At the head of a stacker's moving mast, two lift rods push up under a 31.75 mm head plate while chain sheaves pull it down between them. The plate alone would sag about 2 mm between the rods. This part runs along its front and ends, and must at least halve that.

Lengths are from the line through the rod axes, heights from the plate's underside.

- The plate reaches 343.3 mm either side of the centre line, and from 117.3 ahead of the rod line to 26 behind it. Its front corners are rounded to 22 mm.
- In the middle, plate and part together bear 3.7 kN m, with the tension below.
- The rods stand at ±325.5 mm and are 30 mm thick at the top. They must not be touched.
- 300 a year; indoor use.

Height gives the most stiffness for its weight, so I use a 12.7 x 70 mm bar on edge along the plate's front, reaching 33 mm below it. That raises the second moment of area in the middle from 382,000 to 888,000 mm⁴ and more than halves the sag. The bar's upper edge stands 5 mm above the plate, as a ledge for the weld.

Bar and plate together have a section modulus of about 19,000 mm³ at the lower edge, so 3.7 kN m gives 195 MPa. Mild steel would leave a factor of only 1.2; S355 leaves 1.8.

The bar is plasma-cut and bent into a U on the brake, which puts no seam at the corners. The inside radius of 21 mm follows the plate's corners. That is only 1.65 times the thickness, and plain S355 wants about 2.5, so the bar must be cut from S355MC, the cold-forming grade of the same yield strength, and its cut edges ground smooth at the bends. Its arms run back past the rods and close the plate's ends. Their inner faces pass the 30 mm rod ends by 2.8 mm.

The part in CadQuery (millimetres):

```python
"""Top tie.

z = 0 is the bar's lower edge, 33 mm under the plate's underside. The rod line is y = 545, and the front lies toward -y.
The last value of TOP_TIE is the lower edge's height from the floor with the mast down; the shape doesn't use it.
"""

import cadquery as cq

T13 = 12.7
TIE_H, TIE_R = 70, 21
TOP_TIE = (356, 415, 1885)
TOP_TIE_BACK = 571


def block(half, front, back, radius):
    """A block with its two upright front edges rounded."""
    return (
        cq.Workplane("XY", origin=(0, front, 0))
        .box(2 * half, back - front, TIE_H, centered=(True, False, False))
        .edges("|Z").edges("<Y")
        .fillet(radius)
    )


def tie(half, front, back):
    outside = block(half, front, back, TIE_R + T13)
    inside = block(half - T13, front + T13, back, TIE_R)
    return outside.cut(inside)


bar = tie(*TOP_TIE[:2], TOP_TIE_BACK)

result = bar
```
